A 140 kg drone hangs from two overhead conductors by two upright end frames. This beam is the top member of such a frame. Measure from its middle, across the line.

- Conductors lie at ±250 mm, 105 mm below the beam's top. In a hard landing each pushes up with 1,030 N; on the ground each leg does so instead, from a foot at ±563 mm. The aircraft's weight comes down at ±125 mm in the rear frame and at ±290 mm in the front one.
- Corner plates cover its front and rear faces, 40 mm apart, out to ±308 mm. They are bare metal under the bolts, and bring the frame's members to the line's potential.
- One beam serves both frames. M6 bolts run fore and aft at ±125 and ±290 mm, up to two at each place, 16 mm above and below the axis. Their heads are on the frame's outer side.
- Legs and wire seats butt against its underside, 60 mm below its top.
- An M12 sensor passes upright through it above each conductor.
- On the front frame, the outer face carries a scanner on two M4 screws at the middle, 16 mm above and below the axis; the inner face carries a junction box on M4 screws at ±48 mm.
- It works outdoors. 40 are needed a year.

The neighbours leave a straight bar 40 mm thick, 60 high and 616 long, loaded mostly in bending. Standard 6061-T6 tube with a 1.5 mm wall does this, sawn to length, drilled in a jig and anodised; 40 a year justify no special section.

The greatest moment comes from a hard landing on the ground: 1,030 N × (0.563 - 0.125) m = 451 N m, at the rear frame's inner bolts. With their holes taken off, and without help from the corner plates, the section there sees about 100 MPa, well below yield.

A bolt tightened across a thin tube would crush it. So the wall under each bolt's head is opened to 10.2 mm for a 10 mm sleeve, which bears on the far wall; that wall has only a 6.6 mm hole. Anodising insulates, so a ring 16 mm across is masked round each of these 6.6 mm holes on the inner face. It stays bare, and there the corner plate bonds the beam to the line.

The sensors pass through 13 mm holes in the top and bottom walls, where the corner plates help to carry the bending. The scanner and junction box need threads in a wall of 1.5 mm, so their holes are countersunk for flush rivet nuts.

The model, in CadQuery:

```python
"""End beam."""

import cadquery as cq

WIRE_Y = 250
HALF_WIDTH = 308
TUBE = 40
BEAM_H = 60
WALL = 1.5
TUBE_R = 1.5
PAIR = 16                                              # two bolts of a beam joint, each side of its axis
INNER_Y = 125
BAY_Y = 290
SLEEVE_D = 10
SIDES = (-1, 1)
RIVET_D = 6
SUNK_D = 7                                             # countersink for a rivet nut's head


def box_section(w, h, half_length):
    outside = cq.Workplane("XY").rect(w, h).extrude(half_length, both=True).edges("|Z").fillet(TUBE_R)
    inside = cq.Workplane("XY").rect(w - 2 * WALL, h - 2 * WALL).extrude(half_length, both=True)
    return outside.cut(inside)


def sleeved(body, plane, points):
    """A bolt through a tube: the near wall passes a crush sleeve, which bears on the far wall."""
    return body.copyWorkplane(plane).pushPoints(points).cboreHole(6.6, SLEEVE_D + 0.2, WALL + 1)


def nutted(body, plane, points):
    """Holes for flush rivet nuts in a tube's wall."""
    return body.copyWorkplane(plane).pushPoints(points).cskHole(RIVET_D, SUNK_D, 90, depth=WALL + 1)


def beam_bolts(ys):
    """A cross beam lies along its z; its y is upright."""
    return [(k * PAIR, y) for y in ys for k in SIDES]


def make_end_beam():
    front = cq.Workplane("YZ", origin=(TUBE / 2, 0, 0))
    back = cq.Workplane("ZY", origin=(-TUBE / 2, 0, 0))
    side = cq.Workplane("XZ", origin=(0, -BEAM_H / 2, 0))

    beam = box_section(TUBE, BEAM_H, HALF_WIDTH)
    beam = sleeved(beam, front, beam_bolts((-BAY_Y, -INNER_Y, INNER_Y, BAY_Y)))
    beam = nutted(beam, front, beam_bolts((0,)))
    beam = nutted(beam, back, [(j * 48, 0) for j in SIDES])
    return beam.copyWorkplane(side).pushPoints([(0, j * WIRE_Y) for j in SIDES]).hole(13)


result = make_end_beam()
```
